Right half of the gearbox that folds a toy robot at its hips. Positions are (back, up) in mm from the hip axis; s runs outward from the mid-plane, where the left half meets it.

- Gear pins, half in each side: 3 x 24 at (-2.2, 18.3) and (-8.2, 33.1), 2 x 16 at (-8.9, 43.1). The gears end at s = 3, 1 and 1.
- Motor: 24.2 wide, 18.3 high, 30.8 long, lying fore and aft 52.9 up, front face at back = 0.
- Hip journal: 8.4 across, ending at s = 36.8. A switch cam of 8.3 radius turns at s = 13.6 to 16.6.
- Steel crank pin 3 x 16 at (2.5, -7.3), its tip at s = 41.4. A bar pulls it with 120 N at s = 39.
- The torso screws on from behind at s = 17.2, 47 up; its boss ends at back = 32.6.
- The waist opening, 15 to 23 up, leaves s = 15.1.
- A 2.3 x 10 screw comes in from the side at (-25, 16), through torso and pelvis; the pelvis's inner face there is at s = 7.2.
- The left half's screw posts are at (-15.5, 62.4), (0, -24.7) and (14, 33).
- The cam works a leaf switch, 4 thick, with a 2.05 hole at (13.8, -8.5). Its two leads go out sideways at (11.9, -12.8) and (14.9, -12.8).

Yearly need: 60,000.

The waist sets the width, so the upper box is 14.5 mm to its outer face. The lower part, round the cam, widens to 18.6. It is moulded in ABS with 1.8 mm walls.

The hip journal runs in a horn that reaches out to 36.8 mm. The same horn holds the crank pin in a 2.95 mm bore, pressed in over 11.4 mm. The bar's pull bends the horn at its root by 120 x 19 = 2300 N·mm, on a section of about 186 mm³. That is 12 MPa, comfortable for ABS, and a pad 1.2 mm thick spreads it into the wall.

Tapered bosses hold the gear pins and stop 0.2 mm short of each gear, so they also set the end play. A bulkhead takes the motor's face and two ribs cradle its can.

Three screws go in from this side to join the halves. The hole for the torso's screw lies across the tool's opening, so a slide forms it.

The model, in build123d:

```python
"""Right fold box. X runs back and Y up, with the hip axis at (-18, 153). It is drawn with Z = s and mirrored at the end, so the finished part lies at Z = -s."""

import math
from build123d import *

WALL = 1.8
DRAFT = math.tan(math.radians(1))
BOSS_DRAFT = math.tan(math.radians(0.6))
PLAY = 0.25  # on the diameter of a moulded running fit
LEAD_IN, FUNNEL = 0.3, 1  # on a peg, and at the mouth of a bore that is entered unseen
FAR = 60  # past any skin
PILOT_D, PILOT_DEEP, CLEAR_D = 1.85, 9, 2.6
POST_D, SPIGOT = 4.6, 0.8
WELL_D, WELL_BOSS_D, WELL_FLOOR = 5, 7.6, 2.6
LEG_X = 41.5
HIP = (-18, 153)
LEG_BAR_FOOT, LEG_BAR_HIP = (7.5, 51.3), (-15.5, 145.7)
SET_OFF = 0.11
SHAFT_D = 2
GEAR_PIN_L = 16
MODULE, GEAR_SHIFT = 0.5, 0.3
PINION_TEETH = 10
WHEEL_TEETH = 28
GEAR_W = 2
GEAR_PINION_W = 4.3
LEG_BAR_FROM = 0.4
LEG_BAR_T = 4
CRANK_PIN_D, CRANK_PIN_L, CRANK_PIN_GRIP = 3, 16, 0.05  # steel, pressed in the gearbox's horn
BIG_MODULE, FOLD_TEETH, OUTPUT_TEETH = 0.8, 30, 36
FOLD_SLOPES = (97, 112, 94)  # of the lines from the hip up through the three gears
FOLD_PIN_D, FOLD_PIN_L = 3, 24
WORM_D = 6
SECOND_GEAR_X, SECOND_GEAR_W = 1.6, (2.6, 5.8)
THIRD_GEAR_X, THIRD_GEAR_W = 9.2, (4.2, 8)
CAM_SLEEVE_D = 8.4
LIMIT_PIVOT = (-6.9, 145.5)
LIMIT_BASE, LIMIT_TAGS, LIMIT_TAG_L = (-0.3, 4.9, -3.4, 1.6, 4), (0.8, 3.8), 2.6  # about the blades' root; the last is its thickness
LIMIT_PEG = (2.7, -1)
FOLD_MOTOR = (24.2, 18.3, 30.8, 6, 3.5, 8, 2)
FOLD_MOTOR_Y = -18
FOLD_BOX = [(-30, 132, 3), (-7, 132, 3), (0.5, 147, 14), (0.5, 161, 10), (-5.6, 178, 10), (-10, 194.7, 1), (14.8, 194.7, 1), (14.8, 217.4, 1), (-22, 217.4, 4), (-27, 219.5, 4), (-37.6, 219.5, 4), (-37.6, 190, 20), (-35.4, 175, 20), (-35.4, 147, 14)]
FOLD_BOX_HALF, CAM_BOX_HALF = 14.5, 18.6
CAM_BOX = [(-30.4, 132.4, 4), (-3, 132.4, 3), (0.2, 138, 3), (0.2, 152, 4), (-7.2, 163.6, 3), (-30.4, 163.6, 4)]
HORN_R, HORN_LOBE_R, HORN_PAD, HORN_PAD_T = 6.7, 3.3, (-29.4, -8.2, 138.2, 162.6, 3), 1.2
FOLD_BOX_SCREWS, FOLD_BOX_EARS = [(-33.5, 215.4)], [(-18, 128.3), (-4, 186)]
WAIST_SCREW, WAIST_RIB_HALF = (-43, 169), 9
TIE_X, TIE_Y, TIE_Z, TIE_HALF = 17.2, (5, 14.5), 200, 2.5  # a lug on each side, which the torso's back is screwed to


def polygon(points):
    """An anticlockwise outline from corners (x, y) or (x, y, radius), to be drawn at a height z with each edge set in by its inset."""
    def drawn(insets, z):
        count = len(points)
        insets = insets * count if len(insets) == 1 else insets
        ways = [(Vector(*points[(k + 1) % count][:2]) - Vector(*points[k][:2])).normalized() for k in range(count)]
        corners, radii, turns = [], [], []
        for k, point in enumerate(points):
            before, after = ways[k - 1], ways[k]
            sine = before.cross(after).Z
            corners.append(Vector(point[0], point[1], z) + (after * insets[k - 1] - before * insets[k]) / sine)
            radius = point[2] if len(point) > 2 else 0
            radii.append(radius and max(radius - math.copysign(1, sine) * min(insets[k - 1], insets[k]), radius / 8))
            turns.append(math.atan2(abs(sine), before.dot(after)) / 2)
        legs = [radius * math.tan(turn) for radius, turn in zip(radii, turns)]
        room = [0.96 * (corners[k] - corners[k - 1]).length / (legs[k] + legs[k - 1] + 1e-9) for k in range(count)]
        legs = [leg * min(1, room[k], room[(k + 1) % count]) for k, leg in enumerate(legs)]
        edges = []
        for k, corner in enumerate(corners):
            start, end = corner - ways[k - 1] * legs[k], corner + ways[k] * legs[k]
            if legs[k]:
                edges.append(Edge.make_tangent_arc(start, ways[k - 1], end))
            edges.append(Edge.make_line(end, corners[(k + 1) % count] - ways[k] * legs[(k + 1) % count]))
        return Wire(edges)
    return drawn


def belt(circles):
    """An anticlockwise outline drawn taut round circles (x, y, radius); a negative radius is a hollow."""
    def drawn(insets, z):
        rounds = [(Vector(x, y, z), radius - insets[0]) for x, y, radius in circles]
        spans = []
        for (a, ra), (b, rb) in zip(rounds, rounds[1:] + rounds[:1]):
            out = (b - a).normalized().rotate(Axis.Z, -math.degrees(math.acos((ra - rb) / (b - a).length)))
            spans.append((a + out * ra, b + out * rb))
        edges = []
        for k, (start, end) in enumerate(spans):
            edges += [Edge.make_tangent_arc(spans[k - 1][1], spans[k - 1][1] - spans[k - 1][0], start), Edge.make_line(start, end)]
        return Wire(edges)
    return drawn


def oblong(x0, x1, y0, y1, radius=0):
    return polygon([(x0, y0, radius), (x1, y0, radius), (x1, y1, radius), (x0, y1, radius)])


def slab(outline, levels, wall=0.0, draft=DRAFT):
    """A drafted body through levels (z, inset or an inset for each edge); a number alone is its height. With a wall: the room inside, open at the seam."""
    levels = [(0, 0), (levels, 0)] if isinstance(levels, (int, float)) else levels
    base, top = levels[0][0], levels[-1][0]
    count = max(len(inset) if isinstance(inset, (list, tuple)) else 1 for _, inset in levels)
    rows = [(z, [v + draft * abs(z - base) for v in (inset if isinstance(inset, (list, tuple)) else [inset] * count)]) for z, inset in levels]
    if wall:
        facets = [[(a[0], a[1][k], (b[1][k] - a[1][k]) / (b[0] - a[0])) for a, b in zip(rows, rows[1:])] for k in range(count)]
        heights = [base - 1] + [z - wall * (z - base) / (top - base) for z, _ in rows[1:]]
        rows = [(z, [max(v + slope * (z - z0) + wall * math.hypot(1, slope) for z0, v, slope in edge) for edge in facets]) for z in heights]
    return Solid.make_loft([outline(insets, z) for z, insets in rows], ruled=True)


def spun(profile, at=(0, 0), wall=0.0):
    """A round body from its profile (radius, z[, corner radius]), listed from the seam to the top. With a wall: the room inside."""
    section = polygon([(0, profile[0][1]), *profile, (0, profile[-1][1])])([-1 if wall > 0 else 0] + [wall] * len(profile) + [0], 0)
    return Pos(*at) * Solid.revolve(Face(Plane.XZ * section), 360, Axis.Z)


def taper(at, d, narrow, wide):
    """A drafted boss or hole: d across at the height narrow, and growing toward wide."""
    return Solid.make_cone(d / 2, d / 2 + BOSS_DRAFT * abs(wide - narrow), abs(wide - narrow), Plane((*at[:2], narrow), x_dir=(0.8, 0.6, 0), z_dir=(0, 0, wide - narrow)))


def rod(at, d, z0, z1):
    return Solid.make_cylinder(d / 2, abs(z1 - z0), Plane((*at[:2], min(z0, z1)), x_dir=(0.8, 0.6, 0)))


def nosed(at, d, root, tip):
    """A peg or stud with a lead-in at its tip."""
    length = abs(tip - root)
    return Plane((*at[:2], root), z_dir=(0, 0, tip - root)) * spun([(d / 2, 0), (d / 2, length - LEAD_IN), (d / 2 - LEAD_IN, length)])


def funnel(at, d, mouth, way, size=FUNNEL):
    """A countersink that narrows to d, going in from its mouth along way."""
    return Solid.make_cone(d / 2 + size, d / 2, size, Plane((*at[:2], mouth), z_dir=(0, 0, way)))


def set_off(bore, other, by=SET_OFF):
    """A bore's middle, moved toward another point."""
    return tuple(Vector(bore) + (Vector(other) - Vector(bore)).normalized() * by)[:2]


def prism(outline, z0, z1):
    return Solid.extrude(Face(outline([0], z0)), (0, 0, z1 - z0))


def rib(outline, tip, root=FAR / 2):
    """A drafted rib that has this outline at its tip and thickens toward the wall."""
    return slab(outline, [(tip, 0), (root, 0)], draft=-BOSS_DRAFT)


def hollow(rooms, ribs=()):
    """What is taken out of a shell: its rooms and notches, less the ribs and bosses that stand in them."""
    room = Part() + list(rooms)
    return room - list(ribs) if ribs else room


def seam_of(place):
    """A screw's place is (x, y), or (x, y, z) if its bosses meet off the seam."""
    return place[2] if len(place) > 2 else 0


def pilot(at, mouth, end):
    """The drafted hole in which a screw cuts its thread."""
    return taper(at, PILOT_D - 2 * BOSS_DRAFT * abs(end - mouth), end, mouth)


def posts(places, d=POST_D):
    """Bosses that screws cut their thread in."""
    return [taper(p, d, seam_of(p), FAR) - pilot(p, seam_of(p) - 0.5, seam_of(p) + PILOT_DEEP) for p in places]


def spigots(places, length=SPIGOT):
    """The posts' tips, which locate the other piece."""
    less = length * BOSS_DRAFT
    section = polygon([(PILOT_D / 2, 0), (PILOT_D / 2 + less, -length), (POST_D / 2 - less - LEAD_IN, -length), (POST_D / 2 - less, LEAD_IN - length), (POST_D / 2, 0)])
    return [Pos(*p[:2], seam_of(p)) * Solid.revolve(Face(Plane.XZ * section([0], 0)), 360, Axis.Z) for p in places]


def well_bosses(places, d=WELL_BOSS_D):
    return [taper(p, d, seam_of(p), FAR) for p in places]


def wells(places):
    """Counterbore, clearance hole and spigot socket for each screw."""
    section = [((POST_D + 0.15) / 2, -0.5), ((POST_D + 0.15) / 2, SPIGOT), (CLEAR_D / 2, SPIGOT), (CLEAR_D / 2, WELL_FLOOR), (WELL_D / 2, WELL_FLOOR), (WELL_D / 2 + FAR * BOSS_DRAFT, FAR)]
    return [Pos(0, 0, seam_of(p)) * spun(section, p[:2]) for p in places]


def toward(point, length, degrees):
    return point[0] + length * math.cos(math.radians(degrees)), point[1] + length * math.sin(math.radians(degrees))


THIRD_GEAR = toward(HIP, BIG_MODULE * (PINION_TEETH + OUTPUT_TEETH) / 2, FOLD_SLOPES[0])
SECOND_GEAR = toward(THIRD_GEAR, BIG_MODULE * (PINION_TEETH + FOLD_TEETH) / 2, FOLD_SLOPES[1])
WORM_WHEEL = toward(SECOND_GEAR, MODULE * (PINION_TEETH + FOLD_TEETH) / 2, FOLD_SLOPES[2])
WORM_Z = WORM_WHEEL[1] + MODULE * (WHEEL_TEETH / 2 - GEAR_SHIFT) + WORM_D / 2
HORN_END = LEG_X - LEG_BAR_FROM - LEG_BAR_T - 0.3


def fold_box_skin(wall=0.0):
    bevel = [0] * (len(FOLD_BOX) - 4) + [3] * 4
    return [slab(polygon(FOLD_BOX), [(0, 0), (FOLD_BOX_HALF - 3, 0), (FOLD_BOX_HALF, bevel)], wall), slab(polygon(CAM_BOX), CAM_BOX_HALF, wall)]


def along_motor(d, y0, y1):
    return Plane.YZ * rod((WORM_Z, 0), d, y0, y1)


def fold_box_notches():
    """For the motor's terminals."""
    return [slab(oblong(11, 17, WORM_Z - 4.4, WORM_Z + 4.4), [(-1, 0), (9.6, 0)])]


def horn_bore(wider=0.0, end=HORN_END + 0.1):
    return taper(set_off(HIP, LEG_BAR_FOOT, -SET_OFF), CAM_SLEEVE_D + PLAY + wider, end, CAM_BOX_HALF - WALL - 0.1)


def tie_pilot():
    """From behind, into the lug for the torso."""
    return Plane.YZ * pilot((TIE_Z, TIE_X), TIE_Y[1] + 0.2, TIE_Y[0] + 1.5)


def on_limit(y, z):
    """A place on a limit switch, from its blades' root."""
    return LIMIT_PIVOT[0] + y, LIMIT_PIVOT[1] + z


CRANK_PIN_X = LEG_X - 0.1 - CRANK_PIN_L
LIMIT_TAG_Z = on_limit(0, LIMIT_BASE[2] - LIMIT_TAG_L + 0.7)[1]


def fold_box_half(left):
    stops = (GEAR_W / 2 + GEAR_PINION_W, SECOND_GEAR_X + sum(SECOND_GEAR_W), THIRD_GEAR_X) if left else (GEAR_W / 2, GEAR_W / 2, sum(THIRD_GEAR_W) - THIRD_GEAR_X)
    shafts = [(WORM_WHEEL, SHAFT_D, GEAR_PIN_L), (SECOND_GEAR, FOLD_PIN_D, FOLD_PIN_L), (THIRD_GEAR, FOLD_PIN_D, FOLD_PIN_L)]
    cradles = [rib(oblong(y, y + 1.3, WORM_Z - 12, WORM_Z + 12), 6) - along_motor(FOLD_MOTOR[0] + 0.1, y - 1, y + 3) for y in (FOLD_MOTOR_Y + 4, FOLD_MOTOR_Y + 20)]
    bulkhead = rib(oblong(FOLD_MOTOR_Y - 1.5, FOLD_MOTOR_Y - 0.2, WORM_Z - 6, WORM_Z + 12), 0) - along_motor(FOLD_MOTOR[5] + 0.1, FOLD_MOTOR_Y - 3, FOLD_MOTOR_Y + 1)
    ribs = [*cradles, bulkhead, *(taper(at, d + 2.1, stop + 0.2, FAR) for (at, d, _), stop in zip(shafts, stops)), *(posts if left else well_bosses)(FOLD_BOX_SCREWS)]
    ears = [slab(belt([(*ear, WELL_BOSS_D / 2), (*toward(ear, 5, way), 3.5)]), WELL_FLOOR) for ear, way in zip(FOLD_BOX_EARS, (90, 190))]
    with BuildPart() as half:
        add(fold_box_skin() + ears)
        add(slab(belt([(*WAIST_SCREW, 2.5), (WAIST_SCREW[0] + 8, WAIST_SCREW[1], 2.5)]), WAIST_RIB_HALF - WALL - 0.05))
        add(rib(belt([(*HIP, HORN_R - 0.2), (*LEG_BAR_HIP, HORN_LOBE_R - 0.2)]), HORN_END, CAM_BOX_HALF - 0.5))
        add(slab(oblong(*HORN_PAD), [(CAM_BOX_HALF - 0.5, 0), (CAM_BOX_HALF + HORN_PAD_T, 0)]))  # spreads the leg bar's pull on the horn
        add(rib(oblong(*TIE_Y, TIE_Z - TIE_HALF, TIE_Z + TIE_HALF), TIE_X + TIE_HALF, FOLD_BOX_HALF - 0.5))
        if left:
            add([taper(ear, POST_D + 0.6, 6, 1) for ear in FOLD_BOX_EARS] + spigots(FOLD_BOX_EARS))
        add(hollow(fold_box_skin(WALL) + fold_box_notches(), ribs), mode=Mode.SUBTRACT)
        add(nosed(on_limit(*LIMIT_PEG), 2, CAM_BOX_HALF - WALL + 0.1, CAM_BOX_HALF - WALL - 3.5))
        add(prism(oblong(*(on_limit(y, 0)[0] for y in (1, LIMIT_BASE[1])), *(on_limit(0, LIMIT_BASE[3] + z)[1] for z in (0.05, 1.2))), CAM_BOX_HALF - WALL - 2.5, CAM_BOX_HALF - 1))  # keeps the switch from turning
        add(spigots(FOLD_BOX_SCREWS) if left else wells(FOLD_BOX_SCREWS + FOLD_BOX_EARS), mode=Mode.ADD if left else Mode.SUBTRACT)
        add([taper(at, d + 0.03, length / 2 + 0.2, 0) for at, d, length in shafts] + [horn_bore(), pilot(WAIST_SCREW, WAIST_RIB_HALF - WALL, -1)], mode=Mode.SUBTRACT)
        add([tie_pilot(), rod(LEG_BAR_HIP, CRANK_PIN_D - CRANK_PIN_GRIP, CRANK_PIN_X, FAR), funnel(LEG_BAR_HIP, CRANK_PIN_D - CRANK_PIN_GRIP, HORN_END, -1, LEAD_IN)], mode=Mode.SUBTRACT)
        add(prism(oblong(*(on_limit(y, 0)[0] for y in (LIMIT_TAGS[0] - 1, LIMIT_TAGS[1] + 0.9)), LIMIT_TAG_Z - 1.4, LIMIT_TAG_Z + 1.4), FOLD_BOX_HALF, FAR), mode=Mode.SUBTRACT)  # the switch's leads
        if left:
            add([pilot(ear, -SPIGOT, 7) for ear in FOLD_BOX_EARS], mode=Mode.SUBTRACT)
    return half.part


piece = fold_box_half(False)

result = piece.mirror(Plane.XY)
```
